Please hold a cable down on the fork of a mower's steered wheel. The cable is 4 mm thick with a soft rubber jacket. Take the fastening point on the fork as datum: an M3 thread in a flat round seat, 12 mm across and sunk about 0.3 mm. The cable's centre line passes 7.5 mm to one side of it and 2.5 mm above the seat. The M3 screw's head is 5.6 mm across. The mower's fixed underside is 8 mm above the seat, and the fork swings beneath it. At assembly the cable's free end is fed through lengthwise. Grass pulls at the cable, but its jacket must be neither cut nor pinched. The place is always wet. We need 30,000 a year.

A hook from 0.6 mm stainless strip, 7 mm wide, does this with one screw. It needs no coating in the wet, and a progressive die pierces, bends and cuts it off.

The hook is 4.4 mm wide inside, which leaves the cable 0.2 mm on each side, and its ceiling is 4.8 mm above the seat, 0.3 mm over the cable's top. A hook of just the cable's width and top would leave no play: a cable 0.2 mm over size would be squeezed, and drag as it is fed through. Inside bends of 1.5 mm follow the jacket. The strip's two long edges lie across the jacket, and a square slit edge with its burr could cut the soft rubber as the cable is fed through or grass pulls at it. So the strip is ordered with both edges rounded to 0.3 mm radius, half its thickness. The outer leg comes down to 1.2 mm above the seat, well below the cable's middle, so grass can't pull the cable out sideways.

The top is at 5.4 mm, which leaves 2.6 mm to the mower's underside. The 3.4 mm screw hole also serves as the die's pilot. The foot's bend starts clear of the screw's head.

CAD program (build123d, mm):

```python
"""Cable clip. Origin under its screw hole; the hook lies over the cable."""

from build123d import *

M3_CLEAR = 3.4
CLIP_AT = (20, -7.5)
CLIP_W = 7
CLIP_T = 0.6
CLIP_TAIL, CLIP_H, CLIP_FOOT_R, CLIP_HOOK_R, CLIP_LIP = 3.5, 4.8, 0.8, 1.5, 2.1
CLIP_PLAY = 0.2  # a side, between cable and hook
CLIP_EDGE_R = 0.29  # the strip is bought with edges of 0.3 mm radius; a hair less keeps the two fillets apart
CABLE_D = 4


def discs(diameter, z, spots=((0, 0),)):
    with BuildSketch(Plane.XY.offset(z)) as outline:
        with Locations(*spots):
            Circle(diameter / 2)
    return outline.sketch


def rounded(plane, *corners):
    """A polygon from (x, y, corner radius)."""
    with BuildSketch(plane) as outline:
        Polygon(*[c[:2] for c in corners], align=None)
        for x, y, radius in corners:
            if radius:
                fillet(outline.vertices().sort_by_distance((x, y, 0))[0], radius)
    return outline.sketch


near = -CLIP_AT[1] - CABLE_D / 2 - CLIP_PLAY
far, top = near + CABLE_D + 2 * CLIP_PLAY, CLIP_H + CLIP_T
with BuildPart() as clip:
    extrude(rounded(Plane.YZ, (-CLIP_TAIL, 0, 0), (near, 0, CLIP_FOOT_R + CLIP_T), (near, CLIP_H, CLIP_HOOK_R), (far, CLIP_H, CLIP_HOOK_R), (far, CLIP_H - CLIP_HOOK_R - CLIP_LIP, 0),
                    (far + CLIP_T, CLIP_H - CLIP_HOOK_R - CLIP_LIP, 0), (far + CLIP_T, top, CLIP_HOOK_R + CLIP_T), (near - CLIP_T, top, CLIP_HOOK_R + CLIP_T),
                    (near - CLIP_T, CLIP_T, CLIP_FOOT_R), (-CLIP_TAIL, CLIP_T, 0)), CLIP_W / 2, both=True)
    # the strip's long edges, which lie across the cable's jacket; its cut ends stay square
    fillet(clip.faces().filter_by(Axis.X).edges().filter_by(lambda edge: edge.length > 1.5 * CLIP_T), CLIP_EDGE_R)
    extrude(discs(M3_CLEAR, 0), CLIP_T, mode=Mode.SUBTRACT)

result = clip.part
```
